An integrator lays the tool's cables and hoses along the inner link of a handling arm, and changes them for each customer. Design the channel that holds them.
- It lies on the flat side of a steel link, 100 mm high with a 5 mm wall, which can be tapped M4 to suit.
- The bundle is up to 40 mm across, and goes in from the side without being threaded through.
- Strain-relief combs start at 460 and 1,576 mm along the link, counted from the shoulder's axis, which lies 100 mm in from the link's end. Between each comb and the channel comes an end frame 4 mm thick, a closed ring with a window 46 mm square, held by an M4 screw 15 mm inside the channel's end.
- A removable lid closes the open side.
- Cable weight only; dry hall, 5 to 40 °C.
- 60 a year, with no money for a die or mould.

Standard PVC trunking answers this, since the volume pays for no die. The 60 x 60 mm size has 2 mm walls. It is 56 mm wide inside and 52 between the lips, so a 40 mm bundle drops in from the side. It also stays within the link's height.

The end frames need a change for this: as closed rings they would have the bundle threaded through both. Their designer is asked to leave out the bar across each frame's mouth, 46 mm long and 7 mm wide, and the 4 mm rounds in the window's two corners beside it, which would narrow the way in to 38 mm. That opens the window to the side, with 6 mm to spare for a 40 mm bundle. The two arms that remain still keep the lid from sliding out endways. The frames' screws and places stay the same, so the channel suits them as it is.

Near the mouth both walls step inward over an undercut, where the lid's skirt snaps on and finishes flush.

The length is 1,100 mm, from 468 to 1,568 along the link. That leaves 8 mm before each comb: 4 for the end frame and 4 of air.

After sawing, only five 4.5 mm holes are drilled in the floor. The outer two lie 15 mm from the ends and are shared with the frames; the others follow every 267.5 mm.

The part in build123d (millimetres):

```python
"""Inner duct. x = 0 is its end at 468 mm along the link; y points out from the link's side, and z up."""

from build123d import *

CLEAR = {4: 4.5, 5: 5.5, 6: 6.6, 8: 9, 10: 11, 12: 13.5, 16: 17.5}
DUCT, DUCT_WALL, LID_SKIRT = 60, 2, 12
LID_SKIRT_T = 1.5
LID_BARB = 0.7
LID_BARB_L = 3
DUCT_PLAY = 0.1
DUCT_SCREWS = 5
DUCT_SCREW_END = 15
INNER_DUCT = (468, 1100)
X = Vector(1, 0, 0)
Y = Vector(0, 1, 0)


def facing(point, way):
    """The place of something at a point, with its own z along the way."""
    return Plane(origin=point, z_dir=way).location


def duct_screws(duct):
    return [DUCT_SCREW_END + k * (duct[1] - 2 * DUCT_SCREW_END) / (DUCT_SCREWS - 1) for k in range(DUCT_SCREWS)]


def holes(d, points, depth=None):
    with Locations(*points):
        Hole(d / 2, depth)


def duct_section():
    side, mouth, seam, w = DUCT / 2, DUCT - DUCT_WALL, DUCT - LID_SKIRT - DUCT_PLAY, DUCT_WALL
    neck, catch = side - LID_SKIRT_T - DUCT_PLAY, seam + LID_BARB_L + 2 * DUCT_PLAY
    half = [(0, side), (seam, side), (seam, neck - LID_BARB), (catch, neck - LID_BARB), (catch, neck), (mouth - w, neck), (mouth, neck - LID_BARB),
            (mouth, side - 2 * w), (seam - w, side - 2 * w), (seam - 2 * w, side - w), (w, side - w)]
    return [(y, -z) for y, z in half] + half[::-1]


section = duct_section()
span = (0, INNER_DUCT[1])
screws = duct_screws(INNER_DUCT)

with BuildPart() as piece:
    with BuildSketch(Plane.YZ.offset(span[0])):
        Polygon(*section, align=None)
    extrude(amount=span[1] - span[0], dir=X)
    if screws:
        holes(CLEAR[4], [facing((x, 0, 0), Y) for x in screws])

result = piece.part
```
